- Function: binds two blocks of A4 leaves in a stage book and is the hinge on which one turns over onto the other.
- Datum: table level Z 0, tail edge Y 0. Both blocks are 297 mm long in Y.
- Fixed block: its back is a vertical face from Z 3 to Z 34, open between Y 99 and Y 196. An arm swings out through that opening, above Z 7.
- Moving block: lies open 10 mm away, tilted 2.5° past flat, its top also near Z 34. Only a band of its back 2.5 mm high can be glued, from 2 to 4.5 mm below its top; the leaves above it start at least 1 mm further in, and below it the block is set back.
- Between the blocks, a 7.5 mm wad of loose leaves is glued on by its backs.
- Load: about 5 N, through 182° of turn, 200 times.
- One needed yearly.

A hinge that turns 182° and takes glue along two paper backs is a bookbinder's job, so this is a strip of book cloth, 0.5 mm thick. It runs up the full 31 mm back of the fixed block, crosses the gutter and goes 4.5 mm down the moving block, where only the last 2.5 mm meets paper. Over the 200 mm of both tabs that is 500 mm² of glue, enough for 5 N. Two creases of 0.8 mm radius leave 7.6 mm flat between them, just enough for the 7.5 mm wad.

Between Y 99 and 196 there is no paper to hold and the arm has to pass, so the cloth is cut away there. I leave a bridge 4 mm high along the foot, from Z 3 to 7. It stays under the arm and keeps both tabs in one piece, so they are glued on in line.

The laser cuts the outline flat. The creases are then pressed over a former.

The model, in build123d:

```python
"""Mull."""

import math
from build123d import *

PAGE_H = 297
SKIN = 0.5  # leather, cloth and paste-downs
BOARD_T = 2
COVER_T = BOARD_T + 2 * SKIN
GUTTER = 10  # between the two blocks of leaves when the book lies open
MULL_R, MULL_BRIDGE = 0.8, 4  # the cloth on the back of the leaves is cut down to this bridge where the arm passes
GROUND_T, FLOOR_T, TABLE_T, WALL_T = 4, 6, 5, 8
GROUND_Z = COVER_T
FLOOR_Z = GROUND_Z + GROUND_T
TABLE_Z = FLOOR_Z + FLOOR_T
WALL_Z = TABLE_Z + TABLE_T
TOP_Z = WALL_Z + WALL_T
BLOCK_TOP = TOP_Z + WALL_T
GAP_Y0, GAP_Y1 = 99, 196  # here the cavity is open to the spine
WINDOW_T = 1.5
MASK_T = 0.5
WELL_T = 2
PAD_LEAF_T = 0.3
FLAP_T = 0.2
FOLD_X, FOLD_Z = -GUTTER / 2, BLOCK_TOP + GUTTER / 2
WINDOW_Z = BLOCK_TOP + GUTTER
MASK_Z = WINDOW_Z + WINDOW_T
WELL_Z = MASK_Z + MASK_T
PAD_LEAF_Z = WELL_Z + WELL_T
FLAP_Z = PAD_LEAF_Z + PAD_LEAF_T
LIP_Z = FLAP_Z + FLAP_T
DROOP = 2.55  # past flat, until the cover's fore-edge lies on the table


def folds(path):
    """Straights and bends, as (length, angle), of a sheet whose middle passes the corners (x, z, radius)."""
    legs = [Vector(b[0] - a[0], b[1] - a[1]) for a, b in zip(path, path[1:])]
    runs, used = [], 0
    for before, after, (_, _, radius) in zip(legs, legs[1:], path[1:]):
        turn = math.atan2(before.cross(after).Z, before.dot(after))
        setback = radius * math.tan(abs(turn) / 2)
        runs += [(before.length - used - setback, 0), (radius * abs(turn), math.degrees(turn))]
        used = setback
    return runs + [(legs[-1].length - used, 0)]


def blank_length(path):
    return sum(length for length, _ in folds(path))


def along(path, distance, beside=0):
    """The point at a distance along a folded sheet, beside its middle."""
    point = Vector(*path[0][:2])
    way = (Vector(*path[1][:2]) - point).normalized()
    for length, angle in folds(path):
        step = max(min(distance, length), 0)
        half = angle * step / length / 2
        chord = step * math.sin(math.radians(half)) / math.radians(half) if half else step
        point, way = point + way.rotate(Axis.Z, half) * chord, way.rotate(Axis.Z, 2 * half)
        distance -= length
    return point + way.rotate(Axis.Z, 90) * beside


def folded(path, thickness, y, start=0, end=None):
    """The section of a folded sheet between two distances along it, standing at y and facing -Y."""
    end = blank_length(path) if end is None else end
    with BuildSketch(Plane.XZ.offset(-y)) as section:
        with BuildLine():
            passed = 0
            for length, angle in folds(path):
                a, b, passed = max(start, passed), min(end, passed + length), passed + length
                for side in (-thickness / 2, thickness / 2) if b - a > 1e-6 else ():
                    if angle:
                        ThreePointArc(*(along(path, s, side) for s in (a, (a + b) / 2, b)))
                    else:
                        Line(along(path, a, side), along(path, b, side))
            for s in (start, end):
                Line(along(path, s, -thickness / 2), along(path, s, thickness / 2))
        make_face()
    return section.sketch


def strip(path, thickness, y0, y1, start=0, end=None):
    """Adds a strip of folded sheet to the part in hand."""
    extrude(folded(path, thickness, y0, start, end), amount=y1 - y0, dir=(0, 1, 0))


def on(place, x, y, z):
    return (place * Location((x, y, z))).position


OPENED = Pos(FOLD_X, 0, FOLD_Z) * Rot(0, -180 - DROOP, 0) * Pos(-FOLD_X, 0, -FOLD_Z)
MULL_Z = BLOCK_TOP - SKIN / 2
MULL_END = on(OPENED, -SKIN / 2, 0, LIP_Z)
MULL_PATH = [(-SKIN / 2, GROUND_Z, 0), (-SKIN / 2, MULL_Z, MULL_R),
             (MULL_END.X - (MULL_Z - MULL_END.Z) * math.tan(math.radians(DROOP)), MULL_Z, MULL_R), (MULL_END.X, MULL_END.Z, 0)]
MULL_TABS = [(0, GAP_Y0), (GAP_Y1, PAGE_H)]

with BuildPart() as mull:
    strip(MULL_PATH, SKIN, 0, PAGE_H, 0, MULL_BRIDGE)
    for y0, y1 in MULL_TABS:
        strip(MULL_PATH, SKIN, y0, y1)

result = mull.part
```
